Design the output member of a servo, from last gear wheel to horn. Let z = 0 be the lower face of its lower bearing.

- Both bearings are 6 x 10 x 2.5. The lower stands on a fixed post inside its bore and must lift off with this part. The upper, z 7.15 to 9.65, is held in the case. Inner rings are 7.2 mm outside, outer rings 8.8 mm inside.
- Drive: 10-tooth pinion, module 0.5, 20°, shift +0.35, at 11.7 mm centres, z 1 to 4.85; ratio 3.6:1.
- On the pinion's axis a 14.92 mm wheel passes over from z 4.85 to 6.85.
- The sensor's split blade, 2.58 mm thick on a 4 mm shaft, ends at z 5.05 and needs driving without play.
- A 1.52 mm stop pin, 5.5 mm long, sits at radius 7 and reaches down to z -1. It strikes fixed ribs, which start at radius 6.3 and rise to z 0.75.
- Horn: 25-tooth spline, 5.9 mm outside, M3 screw, top at z 14.05.

Stall is 0.74 N m, with 52 N sideways at the horn. Annual quantity 20,000.

Wheel and shaft are one piece of C360 brass bar, so no joint has to carry 0.74 N m. It is turned, and the teeth are hobbed.

The wheel has 36 teeth and is 3.5 mm wide for a tooth force of 740 / 9 = 82 N. The lower bearing presses into a 9.99 mm recess in the hub, whose shoulder touches the outer ring only. The upper one slides on a plain 5.99 mm journal.

The collar between is 7.8 mm: the passing wheel comes within 4.24 mm of the axis, which leaves 0.34 mm. Its upper edge is chamfered down to 7 mm, so it meets the inner ring alone, with 0.15 mm of end play.

A 2.5 mm slot grips the sensor's blade, which springs in by 0.04 mm a side. It lies in line with the stop pin's hole.

The spline fills only the top 4 mm, with 25 milled grooves. Over its 5.3 mm roots and the M3 thread, stall gives about 28 MPa in shear.

CAD program (FreeCAD, mm):

```python
"""Output gear. Names ending in _Z are heights above the servo's underside; LOWER_BEARING_Z is the part's own z = 0."""

import math
import FreeCAD as App
import Part
from FreeCAD import Vector

DECK_Z = 12.3
LEAD_IN = 0.3
PRESSURE_ANGLE, SHIFT = 20, 0.35  # the pinion is shifted against undercut
THIN = 0.05  # taken off the teeth: a pair still runs with its centres 0.1 too close
OUTPUT_CENTRES = 11.7
END_FLOAT, WHEEL_GAP, WHEEL_1_ROCK = 0.15, 0.35, 0.05

MODULE, PINION_TEETH, WHEEL_TEETH = 0.5, 10, 36
WHEEL_SHIFT = round(OUTPUT_CENTRES / MODULE - (PINION_TEETH + WHEEL_TEETH) / 2 - SHIFT, 2)  # gives those centres
WHEEL_1_W = 0.8
WHEEL_2_W = 1
OUTPUT_W = 3.5
GEAR_CHAMFER = 0.1

PITCH_D = MODULE * WHEEL_TEETH
TIP_D = PITCH_D + 2 * MODULE * (1 + WHEEL_SHIFT)
ROOT_D = PITCH_D - 2 * MODULE * (1.25 - WHEEL_SHIFT)
BASE_D = PITCH_D * math.cos(math.radians(PRESSURE_ANGLE))

WHEEL_1_Z = DECK_Z
WHEEL_2_Z = WHEEL_1_Z + WHEEL_1_W + WHEEL_GAP + WHEEL_1_ROCK
OUTPUT_Z = WHEEL_2_Z + WHEEL_2_W + WHEEL_GAP
SPLINE_TEETH, SPLINE_D, SPLINE_ROOT_D, SPLINE_LAND = 25, 5.9, 5.3, 0.15
SPLINE_L, SPLINE_TOP_Z, SPLINE_CHAMFER = 4, 27.9, 0.35
HORN_THREAD_D, HORN_THREAD_L, HORN_DRILL_D, HORN_DRILL_L, HORN_SINK_D = 3, 5, 2.5, 6.6, 4.2
COLLAR_D, SHOULDER_D, OUTPUT_HUB_D, OUTPUT_HUB_H = 7.8, 7, 12, 1
DRIVE_SLOT_L, DRIVE_SLOT_W, DRIVE_SLOT_H = 5.8, 2.5, 2.7  # for the potentiometer, in line with the stop pin
STOP_PIN_R = 7
STOP_HOLE_D = 1.5
BEARING_BORE = 6
BEARING_D = 10
BEARING_W = 2.5
BEARING_FIT = 0.01
LOWER_BEARING_Z, UPPER_BEARING_Z = OUTPUT_Z - OUTPUT_HUB_H, 21
SEAT_END_Z, OUTPUT_SEAT_D, JOURNAL_D = UPPER_BEARING_Z + BEARING_W, BEARING_D - BEARING_FIT, BEARING_BORE - BEARING_FIT
SEAT_CHAMFER = 0.2
RELIEF_D, RELIEF_H = 8.6, 0.15  # clears the ring that the shoulder must not touch
OUTPUT_SEAT_H = BEARING_W + RELIEF_H
OUTPUT_H, SHOULDER_H, JOURNAL_END_H = SPLINE_TOP_Z - LOWER_BEARING_Z, UPPER_BEARING_Z - END_FLOAT - LOWER_BEARING_Z, SEAT_END_Z - LOWER_BEARING_Z
Z_AXIS = Vector(0, 0, 1)


def polar(radius, angle, z=0):
    return Vector(radius * math.cos(angle), radius * math.sin(angle), z)


def half_tooth(radius):
    """Half the angle, in radians, that an involute tooth takes up at that radius."""
    alpha = math.radians(PRESSURE_ANGLE)
    base = BASE_D / 2
    roll = math.acos(base / max(radius, base))
    thickness = MODULE * (math.pi / 2 + 2 * WHEEL_SHIFT * math.tan(alpha)) - THIN
    return thickness / PITCH_D + math.tan(alpha) - alpha - math.tan(roll) + roll


def teeth():
    """The outline of the output wheel, with a tooth on +x."""
    root, start, tip, step = ROOT_D / 2, BASE_D / 2, TIP_D / 2, 2 * math.pi / WHEEL_TEETH
    radii = [start + (tip - start) * share for share in (0, 0.15, 0.5, 1)]
    foot, land = half_tooth(root), half_tooth(tip)

    def flank(side):
        curve = Part.BSplineCurve()
        curve.interpolate([polar(r, side * half_tooth(r)) for r in radii])
        return curve.toShape()

    def flank_foot(side):
        return Part.LineSegment(polar(root, side * foot), polar(start, side * foot)).toShape()

    tooth = [
        flank_foot(-1),
        flank(-1),
        Part.Arc(polar(tip, -land), polar(tip, 0), polar(tip, land)).toShape(),
        flank(1),
        flank_foot(1),
        Part.Arc(polar(root, foot), polar(root, step / 2), polar(root, step - foot)).toShape(),
    ]
    return Part.Face(Part.Wire([edge.rotated(Vector(), Z_AXIS, k * 360 / WHEEL_TEETH) for k in range(WHEEL_TEETH) for edge in tooth]))


def turned(profile):
    """A solid of revolution about z, from (diameter, z) corners."""
    points = [Vector(d / 2, 0, z) for d, z in profile]
    return Part.Face(Part.makePolygon(points + points[:1])).revolve(Vector(), Z_AXIS, 360)


def lower_edge(d, z, edge=GEAR_CHAMFER):
    """The two corners of a chamfer at the foot of a diameter."""
    return [(d - 2 * edge, z), (d, z + edge)]


def upper_edge(d, z, edge=GEAR_CHAMFER):
    return [(d, z - edge), (d - 2 * edge, z)]


def hub_profile():
    """The turned outline of the output gear's underside; z = 0 is the hub's face."""
    return [*lower_edge(OUTPUT_HUB_D, 0), (OUTPUT_HUB_D, OUTPUT_HUB_H), *lower_edge(TIP_D, OUTPUT_HUB_H)]


def shaft_profile():
    """The rest of that outline: the wheel's face, the collar, the plain journal of the upper bearing with its lead-in, and the spline's tips."""
    top = OUTPUT_HUB_H + OUTPUT_W
    return [*upper_edge(TIP_D, top), (COLLAR_D, top), *upper_edge(COLLAR_D, SHOULDER_H, (COLLAR_D - SHOULDER_D) / 2), (JOURNAL_D, SHOULDER_H),
            (JOURNAL_D, JOURNAL_END_H), (SPLINE_D, JOURNAL_END_H + SEAT_CHAMFER), *upper_edge(SPLINE_D, OUTPUT_H, SPLINE_CHAMFER)]


def bearing_seat():
    """The recess in the output gear's hub; its shoulder touches the outer ring only."""
    return [(0, 0), (OUTPUT_SEAT_D + 2 * SEAT_CHAMFER, 0), (OUTPUT_SEAT_D, SEAT_CHAMFER), (OUTPUT_SEAT_D, BEARING_W), (RELIEF_D, BEARING_W), (RELIEF_D, OUTPUT_SEAT_H), (0, OUTPUT_SEAT_H)]


def cut_teeth(z0, z1):
    """The gaps that the hob cuts between z0 and z1."""
    wheel = teeth().translated(Vector(0, 0, z0)).extrude(Vector(0, 0, z1 - z0))
    return Part.makeCylinder(TIP_D / 2 + MODULE, z1 - z0, Vector(0, 0, z0)).cut(wheel)


def spline_corners(z):
    """The corners of the spline's section, with a tooth on +x."""
    step, land = 2 * math.pi / SPLINE_TEETH, SPLINE_LAND / SPLINE_D
    tooth = [(SPLINE_D, -land), (SPLINE_D, land), (SPLINE_ROOT_D, step / 2)]
    return [polar(d / 2, k * step + angle, z) for k in range(SPLINE_TEETH) for d, angle in tooth]


def slot(length, width, height, z):
    """A round-ended slot along x, standing on z."""
    x, r = (length - width) / 2, width / 2
    outline = Part.Wire([
        Part.LineSegment(Vector(-x, -r, z), Vector(x, -r, z)).toShape(),
        Part.Arc(Vector(x, -r, z), Vector(x + r, 0, z), Vector(x, r, z)).toShape(),
        Part.LineSegment(Vector(x, r, z), Vector(-x, r, z)).toShape(),
        Part.Arc(Vector(-x, r, z), Vector(-x - r, 0, z), Vector(-x, -r, z)).toShape(),
    ])
    return Part.Face(outline).extrude(Vector(0, 0, height))


point = HORN_DRILL_D / 2 / math.tan(math.radians(59))
horn_hole = turned([(0, 0), (HORN_SINK_D, 0), (HORN_THREAD_D, (HORN_THREAD_D - HORN_SINK_D) / 2), (HORN_THREAD_D, -HORN_THREAD_L),
                    (HORN_DRILL_D, -HORN_THREAD_L), (HORN_DRILL_D, -HORN_DRILL_L), (0, -HORN_DRILL_L - point)])

# The blank's seam lies in a gap between two teeth
gear = turned([(0, 0), *hub_profile(), *shaft_profile(), (0, OUTPUT_H)]).rotated(Vector(), Z_AXIS, 180 / WHEEL_TEETH)

# Spline and the thread for the horn screw
spline_z = OUTPUT_H - SPLINE_L
corners = spline_corners(spline_z)
spline = Part.Face(Part.makePolygon(corners + corners[:1])).extrude(Vector(0, 0, SPLINE_L))
gear = gear.cut(Part.makeCylinder(COLLAR_D / 2, SPLINE_L, Vector(0, 0, spline_z)).cut(spline))
gear = gear.cut(horn_hole.translated(Vector(0, 0, OUTPUT_H)))

# Bearing seat, drive slot with its lead-in, hole for the stop pin, and teeth
gear = gear.cut(turned(bearing_seat()))
gear = gear.cut(slot(DRIVE_SLOT_L, DRIVE_SLOT_W, DRIVE_SLOT_H, OUTPUT_SEAT_H))
slot_edges = [e for e in gear.Edges if e.Length < DRIVE_SLOT_L and all(abs(v.Z - OUTPUT_SEAT_H) < 1e-4 for v in e.Vertexes)]
gear = gear.makeChamfer(LEAD_IN, slot_edges)
gear = gear.cut(Part.makeCylinder(STOP_HOLE_D / 2, OUTPUT_W, Vector(-STOP_PIN_R, 0, OUTPUT_HUB_H)))
gear = gear.cut(cut_teeth(OUTPUT_HUB_H, OUTPUT_HUB_H + OUTPUT_W))

result = gear
Part.show(result)
```
